About 400 W of heat must pass from refrigerant tubes into room air drawn by a 120 mm axial fan rated 185 m³/h in free air. The fin pack to be designed sits on eight parallel runs of copper tube in a single row at 25.4 mm pitch, which are expanded into it after threading, to 9.5 mm outside, inside a sheet housing 130.5 mm wide along the tubes and 214.5 mm high, with nearly 66 mm of depth between the fan's wall and a dust filter. The air is filtered but not free of fine dust, and 2,000 packs a year are required.

With tube pitch and housing given, what remains is how much fin surface to fit without choking an axial fan. I use 41 fins, 44 mm deep and 203.2 mm high, which is eight tube pitches. Less the tube holes, both faces add up to 0.68 m². At 30 W/m² K, 400 W then needs about 20 K between fin and air.

The pitch is 3.2 mm. It leaves 3 mm gaps that fine dust doesn't soon bridge, and the pack comes to 128.2 mm, inside the housing's width. A depth of 44 mm leaves about 22 mm before the fan's wall, where the air can gather from the corners towards the round fan.

The fins are pressed from 0.2 mm aluminium 3003-H14, soft enough to form collars. Each collar reaches the next fin, so it sets the pitch and gives the expanded tube a continuous seat. The last fin has its collars trimmed off, as drawn; with them the pack would be 131.2 mm long and wouldn't fit the housing. The 9.47 mm bore is slightly under the finished tube, which keeps the contact tight. The tube must go in thinner, at about 9.3 mm; tube that already measures 9.5 mm can't be threaded.

The part in CadQuery (millimetres):

```python
"""Condenser fins, lying on their side: the tubes run along z from the first fin's outer face, the height is along y and the depth along x."""

import cadquery as cq

FIN_T, FIN_PITCH, FIN_COUNT, FIN_DEEP, FIN_HOLE, ROWS, ROW_PITCH = 0.2, 3.2, 41, 44, 9.47, 8, 25.4
FINS_W = (FIN_COUNT - 1) * FIN_PITCH + FIN_T
CONDENSER_Z = 122
ROW_ZS = [CONDENSER_Z + ROW_PITCH * (k - (ROWS - 1) / 2) for k in range(ROWS)]
UP = (True, True, False)

rows = [(0, z - CONDENSER_Z) for z in ROW_ZS]
tubes = cq.Workplane("XY").pushPoints(rows).circle(FIN_HOLE / 2 + FIN_T).extrude(FINS_W)
holes = cq.Workplane("XY").pushPoints(rows).circle(FIN_HOLE / 2).extrude(FINS_W)
fins = (
    cq.Workplane("XY")
    .pushPoints([(0, 0, k * FIN_PITCH) for k in range(FIN_COUNT)])
    .box(FIN_DEEP, ROWS * ROW_PITCH, FIN_T, centered=UP)
    .union(tubes)
    .cut(holes)
)

result = fins
```
